- Removable lid over the electrics of a small survey boat, opened in the field with a screwdriver.
- Seat: a flat plastic rim round a 202 × 190 mm opening with 10 mm corners. The rim is about 254 × 242 mm over its rounded edge.
- Fixing points, from the opening's centre: eight blind M4 threads at (±109, ±104), (±117.5, 0) and (0, ±111.5).
- Seal: a closed-cell sponge ring, 9 mm wide and 3 mm thick, on a centreline of 216 × 204 mm. It wants about 30% squeeze.
- Load: immersion to 1 m, 10 kPa from outside.
- Sun, rain and river water. The boat is carried by hand, so mass counts.
- 120 a year.

Ten kilopascals over 216 × 204 mm is about 440 N, and it presses the lid onto its seat. The lid's real task is to squeeze the sponge evenly between screws some 105 to 110 mm apart, so the edge needs stiffness and the middle needs little.

I rout it from 8 mm black acetal sheet, which takes up little water and needs no paint. The outline is 250 × 238 mm with 25 mm corners. A groove 10 mm wide and 2.1 mm deep holds the gasket: the lid closes hard on the rim and the 3 mm sponge is squeezed by 30%, however tight the screws are.

All eight 4.5 mm holes lie outside the groove, and the threads under them are blind, so they need no seals. A pocket 4.5 mm deep in the underside saves about 220 g and leaves a 3.5 mm panel. The top edge has a 0.5 mm chamfer.

The part in build123d (millimetres):

```python
"""Hatch."""

from build123d import *

M4_CLEAR = 4.5
HATCH_L = 250
HATCH_W = 238
HATCH_T = 8
HATCH_R = 25
HATCH_CHAMFER = 0.5
OPENING_INSET, OPENING_R = 24, 10
GASKET_INSET = 17
GROOVE_W = 10
GROOVE_DEPTH = 2.1
POCKET_INSET, POCKET_DEPTH = 28, 4.5
SCREW_INSET, CORNER_SCREW = 7.5, (109, 104)
HATCH_SCREWS = [*((sx * CORNER_SCREW[0], sy * CORNER_SCREW[1]) for sx in (-1, 1) for sy in (-1, 1)),
                *((s * (HATCH_L / 2 - SCREW_INSET), 0) for s in (-1, 1)), *((0, s * (HATCH_W / 2 - SCREW_INSET)) for s in (-1, 1))]
LOW = (Align.CENTER, Align.CENTER, Align.MIN)


def hatch_outline(inset):
    """The hatch's outline, drawn in by inset."""
    with BuildSketch() as outline:
        RectangleRounded(HATCH_L - 2 * inset, HATCH_W - 2 * inset, max(HATCH_R - inset, OPENING_R + OPENING_INSET - inset if inset > OPENING_R else 0))
    return outline.sketch


with BuildPart() as hatch:
    extrude(hatch_outline(0), amount=HATCH_T)
    chamfer(hatch.edges().group_by(Axis.Z)[-1], HATCH_CHAMFER)
    extrude(hatch_outline(GASKET_INSET - GROOVE_W / 2) - hatch_outline(GASKET_INSET + GROOVE_W / 2), amount=GROOVE_DEPTH, mode=Mode.SUBTRACT)
    extrude(hatch_outline(POCKET_INSET), amount=POCKET_DEPTH, mode=Mode.SUBTRACT)
    with Locations(*HATCH_SCREWS):
        Cylinder(M4_CLEAR / 2, HATCH_T, align=LOW, mode=Mode.SUBTRACT)

result = hatch.part
```
